One side of a lifting carriage: it carries the edge of a horizontal base plate and passes the load outwards to the lift's guide. 30 a year, indoors.

Datum: top of the base plate, on the lift's axis; x to the rear.
- Base plate: 12 mm thick, from x = −382 to 200, with its edge 330 mm from the axis. M5 x 20 screws come up through it at x = −350, −250, −150, −50, 50 and 170, and two 6 mm pins at −300 and 110, all on a line 324 mm from the axis.
- Guide side: a spacer bears on the outer face, 330 mm from the axis. Four M8 screws arrive at x = ±18, 85 and 155 mm up, and two 6 mm pins at x = 0, 82 and 158 mm up.
- Inside, a moving tray's guides pass 312 mm from the axis.

With the loaded tray fully out, this side takes about 430 N and 115 N m.

Between the spacer at 330 mm and the passing guides at 312 there are 18 mm. A 12 mm plate leaves 6 mm of air. It is also thick enough to drill in its edge: an M5 thread keeps 3.5 mm of metal each side, and a pin hole 2.9 mm.

The load gathers at the spacer and fades towards the ends. So the plate is 180 mm high over the middle 90 mm and slopes to 80 mm at both ends. Bending is under 2 MPa there; the height is for the spacer's screws and pins.

I cut the outline from 6061-T6 plate by laser. The lower edge is then milled, because it sets the base square, and the edge holes are drilled from it. The base's pins get slightly loose 6.2 mm holes, so drilling scatter doesn't stop assembly. The M8 threads go through the full 12 mm, and the spacer's pins are pressed into reamed holes.

The model, in build123d:

```python
"""Near side plate. x and z count from the brief's datum; y = 0 is the middle of the plate's thickness, 324 mm from the lift's axis, and -y faces the spacer."""

from collections import namedtuple
from math import radians, tan
from build123d import *

RIGHT, LEFT, FAR, NEAR, UP, DOWN = (Vector(v) for v in [(1, 0, 0), (-1, 0, 0), (0, 1, 0), (0, -1, 0), (0, 0, 1), (0, 0, -1)])
BOTH = (-1, 1)
PITCH = {3: 0.5, 4: 0.7, 5: 0.8, 6: 1, 8: 1.25, 10: 1.5, 20: 2.5}
DRILL_POINT, LEAD_IN = 140, 0.5
DOWEL_L = 20
DOWEL_TIGHT = 5.97
DOWEL_LOOSE = 6.2
Bore = namedtuple("Bore", "at along d depth pitch blind seat reamed core lead", defaults=(0, False, None, False, None, 0))


def bores(points, along, d, depth, **kind):
    return [Bore(Vector(p), along, d, depth, **kind) for p in points]


def tapped(points, along, m, depth, blind=False, pitch=None):
    pitch = pitch or PITCH[m]
    return bores(points, along, m, depth, pitch=pitch, blind=blind, core=depth + 3 * pitch if blind else None)


def dowelled(points, along, depth=None):
    """Through a plate: reamed for a press fit. Blind: the mating hole, whose play takes up the drill jig's scatter."""
    if depth:
        return bores(points, along, DOWEL_TIGHT, depth, reamed=True, lead=LEAD_IN)
    return bores(points, along, DOWEL_LOOSE, DOWEL_L / 2 + 2, blind=True, lead=LEAD_IN)


def tap_drill(hole):
    return round(hole.d - hole.pitch, 1) if hole.d < 14 else round((hole.d - hole.pitch) * 2) / 2


PLATE = 12
BASE_Z = 993
BASE_FRONT = -382
BASE_BACK = 200
DECK_Z = BASE_Z + PLATE
SIDE_LOW, SIDE_HIGH, SIDE_FLAT = 80, 180, 45
SIDE_SCREWS, SIDE_DOWELS = (-350, -250, -150, -50, 50, 170), (-300, 110)
SPACER_Z = 1125
SPACER_SCREWS, SPACER_DOWELS = [(i * 18, k * 35) for i in BOTH for k in BOTH], [(0, k * 38) for k in BOTH]
SIDE_PINS = dowelled([(x, 0, 0) for x in SIDE_DOWELS], UP)
SIDE_HOLES = (tapped([(x, 0, 0) for x in SIDE_SCREWS], UP, 5, 16, blind=True) + SIDE_PINS
              + tapped([(x, -PLATE / 2, SPACER_Z - DECK_Z + z) for x, z in SPACER_SCREWS], FAR, 8, PLATE)
              + dowelled([(x, -PLATE / 2, SPACER_Z - DECK_Z + z) for x, z in SPACER_DOWELS], FAR, PLATE))


def at(point, z=UP, x=None):
    """A place whose own z points along z."""
    return Plane(Vector(point), x_dir=x or (FAR if abs(z.X) > 0.5 else RIGHT), z_dir=z).location


def section(outline, bore=None):
    """The half section of a round piece, from (diameter, z) points."""
    inner = bore or [(0, outline[0][1]), (0, outline[-1][1])]
    points = list(dict.fromkeys((d / 2, 0, z) for d, z in [*outline, *inner[::-1]]))
    return Face(Wire.make_polygon(points))


def drill(holes):
    tools = []
    for h in holes:
        steps = [(h.seat[0], 0), h.seat, (h.d, h.seat[1])] if h.seat else [(h.d + 2 * h.lead, 0), (h.d, h.lead)]
        steps.append((h.d, h.depth))
        if h.core:
            steps += [(tap_drill(h), h.depth), (tap_drill(h), h.core)]
        if h.blind:
            steps.append((0, steps[-1][1] + steps[-1][0] / 2 / tan(radians(DRILL_POINT / 2))))
        tools.append(Solid.revolve(section(steps), 360, Axis.Z).moved(at(h.at, h.along)))
    if tools:
        add(tools, mode=Mode.SUBTRACT)


holes = SIDE_HOLES

front, back = BASE_FRONT + 2, BASE_BACK - 2
with BuildPart() as piece:
    with BuildSketch(Plane.XZ):
        Polygon((front, 0), (back, 0), (back, SIDE_LOW), (SIDE_FLAT, SIDE_HIGH), (-SIDE_FLAT, SIDE_HIGH), (front, SIDE_LOW), align=None)
    extrude(amount=PLATE / 2, both=True)
    drill(holes)

result = piece.part
```
